Dust from cartons must stay out of the pivots of a robot's levelling rods, and the bearings must stay in. One cover does both jobs on each pivot.

The pivot's housing is a steel ring, 70 mm across. Its end face is the datum. From there:
- a 52 mm bore goes down to a ball bearing, whose outer ring (52 mm) lies 12 mm below the face
- a washer, 32 mm across, turns with the inner ring and rises to 6 mm below the face
- the face has four M3 threads, 7 mm deep, on a 61 mm circle

The cover must hold the outer ring down without touching anything that belongs to the inner one. Side loads on the pivot don't reach it. Nothing may stand out to catch a hose. 1,200 are needed each year, four to a robot.

This is a lid with a collar, turned from C45 bar and blackened. The disc is 70 mm across, flush with the housing, and 4 mm thick.

The collar reaches 12 mm down and rests on the bearing's outer ring. It is 51.8 mm outside, which lets it drop into the bore by hand, and 44 mm inside. That leaves 6 mm all round the turning washer, and another 6 mm between the washer and the disc.

The four M3 screws are countersunk, so that no head can catch a hose. Each head is 6.7 mm wide, and on the 61 mm circle about 0.6 mm of flat rim remains between it and the 0.5 mm chamfer on the disc's edge. The 4 mm disc takes the whole countersink and still has a short straight hole below it.

The part in FreeCAD (millimetres):

```python
"""Eye cap."""

import math
import FreeCAD as App
import Part
from FreeCAD import Vector


def circle(diameter, angles):
    return [Vector(diameter / 2 * math.cos(math.radians(a)), diameter / 2 * math.sin(math.radians(a)), 0) for a in angles]


def spread(count, first=0):
    return [first + 360 * k / count for k in range(count)]


CLEARANCES = {3: 3.4, 4: 4.5, 5: 5.5, 6: 6.6, 8: 9, 10: 11, 12: 13.5, 16: 17.5}
BEARING_OUTSIDE, BEARING_WIDTH = 52, 15  # ball bearing 6205-2RS 25x52x15, sealed and greased for life
EYE = (70, 48)
EYE_LIP = (44, 6)
EYE_CAP, EYE_HOLES, EYE_CAP_SCREW = 4, circle(61, spread(4, 45)), 3  # ISO10642, M3x10


def revolved(corners):
    """A round body about z from corners (radius, z)."""
    points = [Vector(r, 0, z) for r, z in corners]
    face = Part.Face(Part.makePolygon(points + points[:1]))
    return face.revolve(Vector(0, 0, 0), Vector(0, 0, 1), 360)


def countersunk(size, depth):
    r, head = CLEARANCES[size] / 2, 1.12 * size
    return revolved([(0, -depth), (r, -depth), (r, r - head), (head, 0), (0, 0)])


EYE_DEPTH = EYE[1] - EYE_LIP[1] - 2 * BEARING_WIDTH
SPIGOT = BEARING_OUTSIDE / 2 - 0.1
CHAMFER = 0.5
EYE_CAP_PROFILE = [
    (0, EYE_CAP),
    (0, 0),
    (EYE_LIP[0] / 2, 0),
    (EYE_LIP[0] / 2, -EYE_DEPTH),
    (SPIGOT - CHAMFER, -EYE_DEPTH),
    (SPIGOT, -EYE_DEPTH + CHAMFER),
    (SPIGOT, 0),
    (EYE[0] / 2, 0),
    (EYE[0] / 2, EYE_CAP - CHAMFER),
    (EYE[0] / 2 - CHAMFER, EYE_CAP),
]

cap = revolved(EYE_CAP_PROFILE)
hole = countersunk(EYE_CAP_SCREW, EYE_CAP)
cap = cap.cut([hole.translated(p + Vector(0, 0, EYE_CAP)) for p in EYE_HOLES])

result = cap.removeSplitter()
Part.show(result)
```
